A delivery robot's wheel motor has a fixed axle that must not turn in its arm. The axle lies in a groove open to below; this part closes the groove and holds the axle.

- Axle: 17 mm, with a flat facing down, 7.5 mm from its centre, 8 mm wide and 34 mm long.
- Arm: aluminium, 32 mm wide. Its underside lies 0.5 mm above the flat, so the flat stands proud.
- Four M6 threads in that underside, 30 mm apart across the axle and 16 mm along it, centred on the axle.
- Torque: 18 N m at the motor's peak, in both directions.
- Room: a rubber buffer begins 27 mm to one side of the axle's centre.
- A technician works from below with a key.
- 2,000 a year.

The part must press on the flat and never seat on the arm. A plain flat plate does that, since the 0.5 mm gap stays open under the screws.

The flat reaches 4 mm to each side of the centre, so 18 N m needs 18,000 / 4 = 4,500 N of clamping, friction left aside. I allow three times that. Over the 30 mm between the screws, 13,500 N bends the plate with 101,000 N mm. At 33 mm wide and 10 mm thick that gives 184 MPa, below the 235 MPa of mild steel. At 8 mm it would be 288 MPa and the plate would yield.

The screws must therefore be tightened to 4 N m and no more: 13,500 / 4 = 3,375 N each, times 0.2 for friction and the 6 mm thread, is 4,050 N mm. The 10 N m that is usual for M6 would press with about 33,000 N, and at 455 MPa the plate would bend toward the arm.

The outline is 48 × 33 mm with 4 mm corners. It stays clear of the buffer and within the flat's length. Four 6.6 mm holes pass the screws. With no bends or threads, it is cut by laser from S235 plate.

The model, in CadQuery:

```python
"""Axle clamp."""

import cadquery as cq

CLEAR = {3: 3.4, 4: 4.5, 5: 5.5, 6: 6.6, 8: 9}
ARM_W = 32
CLAMP_SCREWS = (30, 16)
CLAMP_L = 46
CLAMP_T = 10

result = (
    cq.Workplane("XY")
    .rect(CLAMP_L + 2, ARM_W + 1)
    .extrude(CLAMP_T)
    .edges("|Z")
    .fillet(4)
    .faces(">Z")
    .workplane(origin=(0, 0, CLAMP_T))
    .rarray(*CLAMP_SCREWS, 2, 2)
    .hole(CLEAR[6])
)
```
